Eight pillars hold two 3 mm deck plates of a drone 35 mm apart, which makes 320 a year. An M3 screw enters each end through a 3.2 mm plate hole and reaches 5 mm into the pillar. Four of the pillars also carry a 2.4 kg battery, about 10 N each at full climb. Leads and circuit boards crowd the space round them, and the screws come out again for service.

At 10 N the load decides nothing; the thread does. A 6 mm round bar leaves 1.5 mm of metal round an M3 thread and takes little room among the leads. Aluminium 6061 keeps its thread when the screws are taken out repeatedly, which a thread cut in plastic would not.

The length is 35 mm, faced at both ends so that the plates lie parallel. Each end is tapped 10 mm deep, twice the screw's reach, so a slightly longer screw still pulls tight. The 2.5 mm tapping hole runs right through, drilled from both ends. A 0.3 mm chamfer takes the burr off the rims, so they sit flat on the plates. All of it is lathe work.

The model, in CadQuery:

```python
"""Deck standoff."""

import cadquery as cq

M3 = 3
DECK_GAP = 35
STANDOFF_D, STANDOFF_THREAD = 6, 10


def make_deck_standoff():
    return (
        cq.Workplane("XY")
        .circle(STANDOFF_D / 2)
        .extrude(DECK_GAP)
        .edges("%CIRCLE")
        .chamfer(0.3)
        .faces("<Z")
        .workplane()
        .hole(M3, STANDOFF_THREAD)
        .faces(">Z")
        .workplane()
        .hole(M3, STANDOFF_THREAD)
        .faces(">Z")
        .workplane()
        .hole(2.5)
    )


result = make_deck_standoff()
```
